A lever's quarter turn has to reach a cam behind a cabinet door through this piece, with 5 N m. Heights count from the housing's floor, on which it bears inside a pocket of 13.2 mm radius: a 16 mm bore runs down to -26.1, with a seat for a 2 mm O-ring at its top, 19.2 mm across and 3.4 mm deep, whose mouth flares to 20.1 mm at the floor. A 4 mm pivot pin crosses at +6.5, between lever cheeks 17 mm apart under a roof at +11, and carries a spring coil 9.9 mm long. When lifted, the lever's heel presses down with 600 N, 9.5 to 12 mm from the axis. Below the bore come a 0.9 mm wave washer, then a collar floor of 3 mm and a cam of 3.5 mm, both with holes for an 8 mm square, held by an M6 screw. We need 60,000 a year.

Fork, flange, journal and square in one piece suit a zinc die casting. The journal needs a true surface: it is turned to 15.94 mm, which squeezes the O-ring by about 18 percent.

The flange is 24.6 mm across, so the heel lands on it, and 1.8 mm thick. A 2 mm fillet underneath, turned with the journal, backs it where the heel presses.

The fork's tines stand about 10.2 mm apart at the pin, just wider than the coil, and 16.6 mm over their outsides. The journal's shoulder lies 27 mm below the floor, which leaves the wave washer its 0.9 mm. The square ends 0.4 mm short of the cam's back, so the screw clamps cam and collar against the shoulder. Counting only the 8 mm circle round the M6 thread, 5 N m gives about 73 MPa there.

CAD program (CadQuery, mm):

```python
"""Spindle. z = 0 lies 1.5 mm below the housing's floor (FLOOR_Z), from which the brief counts its heights."""

import cadquery as cq

DRAFT, CORE_DRAFT, FINE_DRAFT = 1, 2, 0.5
PLAY = 0.2
FLOOR_Z = 1.5
UNDER_Z = 12.5
PIVOT_Z = 8
PIN_RUN = 4.05
CHEEK_Y = 8.5
FLANGE_R, FLANGE_Z = 12.3, 3.3  # of the spindle, on which the lifted heel lands
JOURNAL, LEAD_IN, SPINDLE_CORE_R, SPINDLE_CORE_Z = 15.94, 0.8, 4.6, -12.5
FLANGE_FILLET = 2  # backs the flange under the lever's heel, in the mouth of the O-ring's seat
FORK_GAP, FORK_L, FORK_TOP = 10, 8.6, 12.2
SQUARE = 8
SQUARE_R = 0.8
CAM_M = 6
SEAT_Z = -25.5
CAM_Z = -28.5
CAM_T = 3.5
CAM_BACK = CAM_Z - CAM_T
TAIL_Z = CAM_BACK + 2 * PLAY
CAM_TAP = (CAM_M, 5, 14, 15.6)


def level(z):
    return cq.Workplane("XY", origin=(0, 0, z))


def tapped(part, z, m, drill, thread, depth):
    """A blind tapped hole, upward from level z."""
    part = part.cut(level(z).circle(m / 2).extrude(thread))
    return part.cut(level(z).circle(drill / 2).extrude(depth))


# fork
fork = (
    level(FLANGE_Z)
    .rect(FORK_L, 2 * (CHEEK_Y - PLAY))
    .extrude(FORK_TOP - FLANGE_Z, taper=CORE_DRAFT)
    .faces(">Z")
    .edges("|Y")
    .fillet(FORK_L / 2 - 0.4)
)
fork = (
    fork.edges()
    .filter(lambda e: e.Center().z > FLANGE_Z + 1 and abs(e.Center().y) > 1)
    .fillet(0.7)
)
gap = level(UNDER_Z).rect(2 * FORK_L, FORK_GAP + 2 * PLAY).extrude(FLANGE_Z - UNDER_Z, taper=DRAFT)
fork = fork.cut(gap)

# flange, with the feet of the fork's cheeks rounded
flange = level(FLOOR_Z).circle(FLANGE_R).extrude(FLANGE_Z - FLOOR_Z, taper=CORE_DRAFT)
spindle = fork.union(flange)
spindle = (
    spindle.edges()
    .filter(lambda e: abs(e.Center().z - FLANGE_Z) < 0.01 and e.Length() < 2 * FORK_L)
    .fillet(0.3)
)

# journal, with its lead-in
journal = (
    cq.Workplane("XZ")
    .polyline(
        [
            (0, FLOOR_Z),
            (JOURNAL / 2, FLOOR_Z),
            (JOURNAL / 2, SEAT_Z + LEAD_IN),
            (JOURNAL / 2 - LEAD_IN / 4, SEAT_Z),
            (0, SEAT_Z),
        ]
    )
    .close()
    .revolve(360, (0, 0, 0), (0, 1, 0))
)
spindle = spindle.union(journal)
spindle = (
    spindle.edges("%CIRCLE")
    .filter(lambda e: abs(e.Center().z - FLOOR_Z) < 0.01)
    .sort(lambda e: e.radius())[0]
    .fillet(FLANGE_FILLET)
)

# square tail
tail = (
    level(SEAT_Z)
    .sketch()
    .rect(SQUARE, SQUARE)
    .vertices()
    .fillet(SQUARE_R)
    .finalize()
    .extrude(TAIL_Z - SEAT_Z, taper=FINE_DRAFT)
)
spindle = spindle.union(tail)

# core
core = (
    level(FLANGE_Z)
    .circle(SPINDLE_CORE_R)
    .extrude(SPINDLE_CORE_Z - FLANGE_Z, taper=CORE_DRAFT)
    .faces("<Z")
    .edges()
    .fillet(1)
)
spindle = spindle.cut(core)

# pivot pin and cam screw
pin = cq.Workplane("XZ", origin=(0, 0, PIVOT_Z)).circle(PIN_RUN / 2).extrude(CHEEK_Y, both=True)
spindle = spindle.cut(pin)
spindle = tapped(spindle, TAIL_Z, *CAM_TAP)

result = spindle
```
